The thumb strips the tips from a pipette by pushing this part down 6.5 mm with up to 30 N, about 14 mm in front of the plunger's axis. It drives two steel rods, 1.5 mm thick, whose upper ends are the datum for heights. They stand 4.6 mm to either side of the axis and 8.2 mm in front of it, and each ends in a barb 2.1 mm wide and 0.6 mm high. Only their top 6.8 mm is straight; below it they lean away from the axis, by up to 19°. The part goes on from above after the rods are in place, and springs push it back up through them. The black cap guides it in a notch 15.5 mm wide, with side grooves 17.9 mm across, from 5.45 to 6.9 mm in front of the axis. From 3.5 mm up the notch is 18.25 mm wide. The part's foot moves behind the white cover, whose inside is 13.2 mm in front of the axis and has ledges from 17 mm below the datum downward. Mechanism fills a 6.6 mm radius round the axis, and the plunger comes down to 20 mm. The outside is wiped with 70% ethanol. 5,000 a year.

The thumb needs a broad pad, and the rods need a grip deep inside the cap, so a pad 18 mm wide sits on a 15 mm stalk. The thumb pushes about 6 mm in front of the rods, and 30 N there tips the part with some 170 N·mm. Ribs 17.6 mm across run up both sides of the stalk in the cap's grooves to take this, and a keel supports the pad.

The rods snap into two sockets, open below. Each has a mouth of about 2.5 mm, a 10° lead-in, a 1.56 mm bore and a window that catches the barb. A slit at least 1.1 mm wide lets the cheeks spring apart as the barb passes. No screw or glue is needed in a place that no tool reaches.

PP bends without cracking at the sockets and stands ethanol. The part is moulded and hollowed from behind, which avoids a thick lump under the pad. A core from the back forms the hollow and the windows, and a slide from below forms the sockets.

The model, in FreeCAD:

```python
"""Ejector button. Z runs up the plunger's axis and the front faces -Y; the rods' upper ends, the datum for heights, are at z = 193."""

import math

import FreeCAD as App
import Part
from FreeCAD import Vector

DRAFT = 0.6
LINK_D = 1.5
LINK_ANGLE = 29
BARB_D = 2.1
BARB_L = 0.6
BARB_PLAY = 0.2
SLIT_W, SLIT_FRONT, SOCKET_MOUTH = 0.6, 1.5, 2.8
SOCKET_W, SOCKET_DEPTH, EASED_W, EASED_FRONT, LEAD_IN = 3.6, 7, 1.1, 1.9, (4.9, 10)  # the button's sockets; the lead-in's start and angle
LINK = [(7.2, 113.5), (7.2, 122), (12.8, 139.5), (12.8, 174.5), (9.4, 184.5), (9.4, 193)]  # radius, z
APRON_Z, HOOD_Z, THUMB_W, STALK_W, THUMB_TIP, THUMB_BACK = 182.7, 205, 18, 15.2, -21.5, -5.6
CAM_R = 6.6


def across(outline, width):
    """A prism along X from (y, z) corners."""
    points = [Vector(-width / 2, y, z) for y, z in outline]
    return Part.Face(Part.makePolygon(points + points[:1])).extrude(Vector(width, 0, 0))


def post(size, x, z, root, tip):
    """A rib (width, thickness) or round boss (diameter) along Y from root to tip with draft."""
    length = abs(tip - root)
    inset = length * math.tan(math.radians(DRAFT))
    if isinstance(size, tuple):
        w, t = size[0] / 2, size[1] / 2
        (y1, in1), (y2, in2) = sorted([(root, 0), (tip, inset)])
        return Part.makeWedge(x - w + in1, y1, z - t + in1, z - t + in2, x - w + in2,
                              x + w - in1, y2, z + t - in1, z + t - in2, x + w - in2)
    return Part.makeCone(size / 2, size / 2 - inset, length, Vector(x, root, z), Vector(0, tip - root, 0))


def polar(radius, angle):
    return radius * math.cos(math.radians(angle)), radius * math.sin(math.radians(angle))


def link_places(radius):
    return [polar(radius, side * LINK_ANGLE - 90) for side in (1, -1)]


def rod_socket(depth, beyond, front):
    """The room for an ejector rod that ends at z = 0: a bore, a slit whose cheeks spring round the barb, and a window that catches it"""
    bore, window, slit = LINK_D / 2 + 0.03, BARB_D + 0.15, SLIT_W / 2
    room = Part.makeCylinder(bore, depth - 1)
    mouth = Part.makeCone(bore, SOCKET_MOUTH / 2, 1, Vector(0, 0, depth - 1))
    corners = [(-slit, -beyond), (slit, -beyond), (slit + 0.1, depth), (-slit - 0.1, depth), (-slit, -beyond)]
    cheeks = Part.Face(Part.makePolygon([Vector(x, -front, z) for x, z in corners])).extrude(Vector(0, front + 3, 0))
    r = window / 2
    slot = Part.Wire([
        Part.makeLine(Vector(r, 0, 0), Vector(r, 3, 0)),
        Part.Arc(Vector(r, 3, 0), Vector(0, 3 + r, 0), Vector(-r, 3, 0)).toShape(),
        Part.makeLine(Vector(-r, 3, 0), Vector(-r, 0, 0)),
        Part.Arc(Vector(-r, 0, 0), Vector(0, -r, 0), Vector(r, 0, 0)).toShape(),
    ])
    catch = Part.Face(slot).extrude(Vector(0, 0, BARB_L + BARB_PLAY))
    return room.multiFuse([mouth, cheeks, catch])


def tongue(z, width, tip, belly):
    """A D-shaped section of the ejector button, with draft toward the front."""
    half = width / 2
    sides = Part.makePolygon([
        Vector(-half, tip + belly, 0),
        Vector(-half - 0.12, THUMB_BACK + 1, 0),
        Vector(half + 0.12, THUMB_BACK + 1, 0),
        Vector(half, tip + belly, 0),
    ])
    ellipse = Part.Ellipse(Vector(0, tip + belly, 0), half, belly)
    section = Part.Wire(sides.Edges + [Part.ArcOfEllipse(ellipse, math.pi, 2 * math.pi).toShape()])
    section.Placement = App.Placement(Vector(0, 0, z), App.Rotation(Vector(1, 0, 0), -DRAFT))
    return section


THUMB_HOLLOW = [(0, APRON_Z - 1), (-11.2, APRON_Z - 1), (-8.9, 196.5), (-9.6, HOOD_Z - 2.5), (-15, HOOD_Z + 1.3), (-17, HOOD_Z + 1.6), (-17, HOOD_Z + 2.5), (-10, HOOD_Z + 4), (0, HOOD_Z + 4.2)]


def eased_slit(z, grow):
    """The rounded outline of the wider slit at z, grown all round."""
    x, front, back = EASED_W / 2 - 0.3, -EASED_FRONT + 0.3, 4 - 0.3
    arcs = [
        Part.makeCircle(0.3 + grow, Vector(cx, cy, z), Vector(0, 0, 1), angle, angle + 90)
        for cx, cy, angle in ((x, back, 0), (-x, back, 90), (-x, front, 180), (x, front, 270))
    ]
    edges = []
    for arc, following in zip(arcs, arcs[1:] + arcs[:1]):
        edges += [arc, Part.makeLine(arc.Vertexes[-1].Point, following.Vertexes[0].Point)]
    return Part.Wire(edges)


def socket_easing():
    """A wider, deeper slit and a slow lead-in under a rod's end at z = 0, which let the button's short cheeks spring round the barb"""
    bore, (start, angle) = LINK_D / 2 + 0.03, LEAD_IN
    grow = SOCKET_DEPTH * math.tan(math.radians(DRAFT))
    room = Part.makeLoft([eased_slit(0, 0), eased_slit(-SOCKET_DEPTH, grow)], True, True)
    length = SOCKET_DEPTH - start
    lead_in = Part.makeCone(bore + length * math.tan(math.radians(angle)), bore, length, Vector(0, 0, -SOCKET_DEPTH))
    return room.fuse(lead_in)


stalk, top = [(APRON_Z - 1, -12.9), (196.5, -10.6), (HOOD_Z + 1, -12)], LINK[-1][1]
places = link_places(LINK[-1][0])

pad = [tongue(HOOD_Z + rise, THUMB_W - 2 * inset, THUMB_TIP + back, 8.5 - inset) for rise, inset, back in ((0, 0.6, 0.5), (1.2, 0.1, 0), (3, 0.3, 0.9), (4.8, 1.3, 4), (6, 3, 9))]
part = Part.makeLoft(pad, True, False, False, 8)
part = part.fuse(Part.makeLoft([tongue(z, STALK_W - 0.2, tip, 1.8) for z, tip in stalk], True, True))
part = part.fuse(Part.makeLoft([tongue(HOOD_Z - 5.2, 8, -10.6, 1.5), tongue(HOOD_Z + 0.5, STALK_W - 0.4, THUMB_TIP + 1.2, 7.3)], True, True))  # keel under the thumb pad
part = part.fuse(across([(THUMB_BACK + 1, APRON_Z - 1), (THUMB_BACK - 1.2, APRON_Z - 1), (THUMB_BACK - 1.2, HOOD_Z + 0.8), (THUMB_BACK + 1, HOOD_Z + 0.8)], THUMB_W - 0.4))  # guide ribs

# hollow from behind, less two sockets for the rods
hollow = across(THUMB_HOLLOW, 12).common(post((10.6, 40), 0, top, 0, -18))
for x, _ in places:
    hollow = hollow.cut(post((SOCKET_W, 8.4), x, top - 2.6, -12, THUMB_BACK + 0.5))
hollow = hollow.fuse(post((STALK_W - 2.6, top - 6.8 - APRON_Z + 2), 0, (top - 6.8 + APRON_Z - 2) / 2, 0, -10.5))
part = part.cut(hollow)

part = part.common(post((22, HOOD_Z + 6 - APRON_Z), 0, (HOOD_Z + 6 + APRON_Z) / 2, THUMB_BACK, THUMB_TIP - 1))
part = part.cut(Part.makeCylinder(CAM_R + 0.3, top + 2))
socket = rod_socket(SOCKET_DEPTH, 1.8, SLIT_FRONT).rotated(Vector(0, 0, 0), Vector(0, 1, 0), 180)
easing = socket_easing()
for x, y in places:
    part = part.cut(socket.translated(Vector(x, y, top)))
    part = part.cut(easing.translated(Vector(x, y, top)))
part = part.cut(post(1.4, 0, HOOD_Z - 0.8, -22, -16.8))

result = part.removeSplitter()
Part.show(result)
```
